- Sheds the heat of a lunar rover's electronics to the sky: 21 W at no more than 50 °C.
- Datum: the front bulkhead's line on the centre plane; x back, y across.
- It lies on a plastic shell with an opening from x = −20 to 485, y ±126. M4 threads in the bulkheads are at x = 0, 200 and 465, y = ±141. The heads of their screws sit on nylon washers, which part the sheet from the hull's metal.
- Hung beneath it: a computer with four M3 threads on a 108 mm square round (75, 35), and a radio with four on 78 × 48 mm round (75, −65).
- Two battery heat straps end in M4 nuts at (224.5, ±55).
- Two M3 ties to the shell at (220, ±140) hold it while the top is off.
- A deck 35 mm above the shell covers it, except from x = −15 to 169.
- Flat room: x −100 to 510, y ±185.
- Two a year.

Area and a short heat path matter most, so the radiator is one flat sheet that nearly fills its room: 592 × 352 mm, with 8 mm corners. It is laser cut from 5052.

The sheet is 1.5 mm thick. Sending 5 W back over 200 mm through this section costs about 14 K, so it cannot spread all the heat evenly. It does not need to: the computer and radio bolt directly under the part that is open to the sky.

The sheet overlaps the shell's opening by 50 mm at each side, which gives the six bulkhead screws a bed of plastic. Those holes and the two for the straps are 4.5 mm; the boxes and ties have 3.4 mm holes. Plain round holes are enough, as sheet and bulkheads are both aluminium and grow together.

Without folds or raised edges, almost the whole upper face can be covered with mirror tiles.

The part in FreeCAD (millimetres):

```python
"""Radiator. Computer, radio and battery are tied to it. It lies on the plastic shell, and touches no metal of the hull.

The front bulkhead's line, the brief's datum, is at x = 325 here; z = 0 is the sheet's underside.
"""

import FreeCAD as App
import Part
from FreeCAD import Vector

LEFT, RIGHT = -1, 1
SIDES = (LEFT, RIGHT)
SHEET = 1.5
CLEAR = {3: 3.4, 4: 4.5, 5: 5.5}
BULKHEAD_X = (325, 525, 790)
SHELL_TIES = [(545, s * 140) for s in SIDES]  # they keep the radiator in place while the top is off
RADIATOR = (240, 832, 176)
RADIATOR_SCREW_Y = (-141, 141)
STRAP_X = 575
STRAP_Y = 55
STRAP_REACH = 14
STRAP_LIP = 13
COMPUTER, COMPUTER_AT = (120, 120, 36), (400, 35)  # both hang under the deck's opening
RADIO, RADIO_AT = (90, 60, 22), (400, -65)


def corners(size, edge):
    return [(i * (size[0] / 2 - edge), j * (size[1] / 2 - edge)) for i in (-1, 1) for j in (-1, 1)]


def holes(points, d, z0, z1):
    return [Part.makeCylinder(d / 2, z1 - z0, Vector(x, y, z0)) for x, y in points]


RADIATOR_SCREWS = [(x, y) for x in BULKHEAD_X for y in RADIATOR_SCREW_Y]
BOX_SCREWS = [(x0 + x, y0 + y) for size, (x0, y0) in ((COMPUTER, COMPUTER_AT), (RADIO, RADIO_AT)) for x, y in corners(size, 6)]
STRAP_FEET = [(STRAP_X, s * STRAP_Y) for s in SIDES]
STRAP_HEADS = [(x - STRAP_REACH + SHEET - STRAP_LIP, y) for x, y in STRAP_FEET]

radiator = Part.makeBox(RADIATOR[1] - RADIATOR[0], 2 * RADIATOR[2], SHEET, Vector(RADIATOR[0], -RADIATOR[2], 0))
radiator = radiator.makeFillet(8, [e for e in radiator.Edges if e.BoundBox.ZLength > SHEET / 2])
radiator = radiator.cut(holes(RADIATOR_SCREWS + STRAP_HEADS, CLEAR[4], 0, SHEET))
radiator = radiator.cut(holes(BOX_SCREWS + SHELL_TIES, CLEAR[3], 0, SHEET))

result = radiator
Part.show(result)
```
